A 10 x 12 mm gearbox has two bays, and this piece divides them and carries the inner end of the output shaft. Positions (x, y) are from the output axis, with x along the 10 mm side; front is the output side.
- (0, 0): a bearing bush, 1.52 mm outside, enters from the front up to a 2.2 mm flange.
- (3, 3.6) and (-3, -3.6): post stems of 2.03 mm enter from the rear. The piece is clamped between 2.9 mm shoulders.
- (-2, 3): a fixed 0.6 mm gear pin is held here and stands forward.
- (2, -3): a turning pinion, 1.88 mm over its tips, passes through.
- Least free length between the gears in front and behind: 1.45 mm.
- Loads: 100 N rearward on the bush, up to 50 N sideways on it, 25 N sideways at the pin's seat.
- 500,000 a year.

Everything here is a hole at an exact place in a flat piece, so one stamping die sets all the positions at once. I use 0.8 mm brass C260 strip.

The bush seat is 1.5 mm, 0.02 under the bush. Its front mouth is chamfered to lead the bush in. Sideways, 50 N bears on about 0.7 x 1.5 mm, or 48 MPa. The rearward 100 N bends the plate between posts 9.4 mm apart. Taken as a simple beam with about 10 mm of net width, that gives some 220 MPa, which rolled brass can bear.

The stem holes are 2.05 mm and countersunk at the rear, where the posts enter. The pin's seat is 0.59 mm, for a 0.01 mm press. A 2.4 mm window leaves 0.26 mm round the pinion. The outer edges are rounded by 0.12 mm.

The part in FreeCAD (millimetres):

```python
"""Middle plate. z = 0 is its front face, and z runs to the rear."""

import FreeCAD as App
import Part
from FreeCAD import Vector

BODY_W, BODY_H = 10, 12
PLATE_T, PLATE_CORNER, PLATE_EDGE = 0.8, 0.6, 0.12
POST_AT = [(3, 3.6), (-3, -3.6)]
STEM_HOLE = 2.05
STEM_SINK = 2.2
WINDOW_D = 2.4  # passes the turning pinion
REAR_BUSH_SEAT = 1.5
LEAD_IN = 0.1
PIN_SEAT = 0.59
PIN_SINK = 0.85
LONG_PIN_AT, SHORT_PIN_AT = (2, -3), (-2, 3)


def plate_blank():
    """A gearbox plate before its holes, with the edges that die and tumbler round."""
    blank = Part.makeBox(BODY_W, BODY_H, PLATE_T, Vector(-BODY_W / 2, -BODY_H / 2, 0))
    corners = [e for e in blank.Edges if e.BoundBox.ZLength > PLATE_T / 2]
    blank = blank.makeFillet(PLATE_CORNER, corners)
    rims = [e for e in blank.Edges if e.BoundBox.ZLength < PLATE_T / 2]
    return blank.makeFillet(PLATE_EDGE, rims)


def through_hole(at, radius):
    """A cylinder that passes the plate on both sides."""
    return Part.makeCylinder(radius, PLATE_T + 2, Vector(*at, -1))


def sink(at, z, radius, direction):
    """A 90 degree countersink that narrows from height z along direction."""
    return Part.makeCone(radius, 0, radius, Vector(*at, z), direction)


UP, DOWN = Vector(0, 0, 1), Vector(0, 0, -1)

part = plate_blank()

part = part.cut(through_hole((0, 0), REAR_BUSH_SEAT / 2))
part = part.cut(sink((0, 0), 0, REAR_BUSH_SEAT / 2 + LEAD_IN, UP))

for at in POST_AT:
    part = part.cut(through_hole(at, STEM_HOLE / 2))
    part = part.cut(sink(at, PLATE_T, STEM_SINK / 2, DOWN))

part = part.cut(through_hole(LONG_PIN_AT, WINDOW_D / 2))

part = part.cut(through_hole(SHORT_PIN_AT, PIN_SEAT / 2))
part = part.cut(sink(SHORT_PIN_AT, PLATE_T, PIN_SINK / 2, DOWN))

result = part.removeSplitter()
Part.show(result)
```
